Design the sliding leg that keeps a 796 mm wide lifting cart from tipping; 40 are needed a year. Measured from the cart's centreline, it slides in a square socket, 62 mm clear inside, that reaches from 145 to 325 mm. It carries an M20 screw jack at 880 mm when out, moves in by 520 mm, and must then lie within the cart's width on both sides. The foot pushes up with 5 kN. The jack's nut is a loose block 50 wide, 45 high and 40 long that must not turn, and needs about 7 mm of lift. An 8 mm locking pin enters from the side at 270 mm, in both end positions. A sensor at 175 mm, 13 mm above the middle, must see a gap only when the leg is right out. A second M12 sensor with a 4 mm cable watches the nut from above.

The leg is a beam standing 555 mm out of its socket: 5,000 N x 555 mm = 2.8 kN m. A 60 x 60 x 4 tube in S355 has about 14,900 mm3, so it sees 186 MPa, half of yield, and slides in the socket with 2 mm of play.

Its inside is 52 mm square. That keeps the 50 mm nut from turning and gives the 45 mm one 7 mm of lift. I saw it 785 mm long, 30 of it beyond the jack; stowed, it spans 390 mm to one side and 395 to the other.

The rest is drilling and one thread. A 22 mm hole passes the jack through floor and roof. Two 11 mm holes, 520 mm apart, take the pin. A 20 mm window faces the first sensor at full reach. The roof has an M12 x 1 thread for the nut's sensor and an 8 mm hole for its cable. Two 9 mm holes underneath take rivet nuts for stop screws. None of these lies at the socket's mouth, where the bending peaks.

CAD program (build123d, mm):

```python
"""Outrigger leg."""

from functools import cache
from build123d import *

CLEAR = {3: 3.4, 4: 4.5, 5: 5.5, 6: 6.6, 8: 9, 10: 11, 12: 13.5, 16: 17.5, 20: 22}  # ISO 273, medium
CAP_HEAD = {3: (5.5, 2.5), 4: (7, 3), 5: (8.5, 4), 6: (10, 5), 8: (13, 6), 10: (16, 8), 12: (18, 10), 16: (24, 14)}  # ISO 4762: head, key
LEG_LOCK_HOLE = 11
PROXIMITY_M = 12
RIVET_NUT_D = 9
JACK_Y = 880
OUTRIGGER_STROKE = 520
SOCKET_IN = 145
SOCKET_OUT = 325
LOCK_Y = 270
LEG_W, LEG_WALL, LEG_NOSE, LEG_LENGTH = 60, 4, 30, 785
JACK_M = 20
FOOT_SWITCH_AT = (15, 14)
FOOT_CABLE_AT = (-13, 27)
FOOT_CABLE_HOLE = 8
LEG_SWITCH_Y, LEG_SWITCH_RISE, LEG_WINDOW = 175, 13, 20  # the switch looks into the leg's window only when that is right out
LEG_STOPS = (JACK_Y - SOCKET_OUT - OUTRIGGER_STROKE - CAP_HEAD[6][0] / 2, JACK_Y - SOCKET_IN + CAP_HEAD[6][0] / 2)
UP = (0, 0, 1)
BACK = (1, 0, 0)
NEAR = (0, -1, 0)
FAR = (0, 1, 0)


def aim(x, y, z, way=UP):
    """The place of a hole's mouth or a screw's head, looking that way."""
    return Location(Plane((x, y, z), z_dir=way))


HANG = (Align.CENTER, Align.CENTER, Align.MAX)


def box_section(w, h, wall):
    """Hollow section with corners of 1.5 walls."""
    with BuildSketch() as section:
        RectangleRounded(w, h, 1.5 * wall)
        RectangleRounded(w - 2 * wall, h - 2 * wall, 0.5 * wall, mode=Mode.SUBTRACT)
    return section.sketch


def drilled(d, depth, places):
    """Holes through a wall of that depth."""
    with Locations(*places):
        Cylinder(d / 2, depth, align=HANG, mode=Mode.SUBTRACT)


@cache
def make_outrigger_leg():
    """z runs from the jack toward the cart, and y points up."""
    with BuildPart() as leg:
        extrude(Pos(0, 0, -LEG_NOSE) * box_section(LEG_W, LEG_W, LEG_WALL), amount=LEG_LENGTH)
        drilled(CLEAR[JACK_M], LEG_W, [aim(0, -LEG_W / 2, 0, NEAR)])  # wound up, the jack's stud passes the roof
        drilled(RIVET_NUT_D, LEG_WALL, [aim(0, -LEG_W / 2, s, NEAR) for s in LEG_STOPS])
        drilled(LEG_LOCK_HOLE, LEG_WALL, [aim(LEG_W / 2, 0, JACK_Y - LOCK_Y - s, BACK) for s in (0, OUTRIGGER_STROKE)])
        drilled(LEG_WINDOW, LEG_WALL, [aim(LEG_W / 2, LEG_SWITCH_RISE, JACK_Y - LEG_SWITCH_Y, BACK)])
        for d, (x, z) in ((PROXIMITY_M, FOOT_SWITCH_AT), (FOOT_CABLE_HOLE, FOOT_CABLE_AT)):
            drilled(d, LEG_WALL, [aim(x, LEG_W / 2, z, FAR)])
    return leg.part


result = make_outrigger_leg()
```
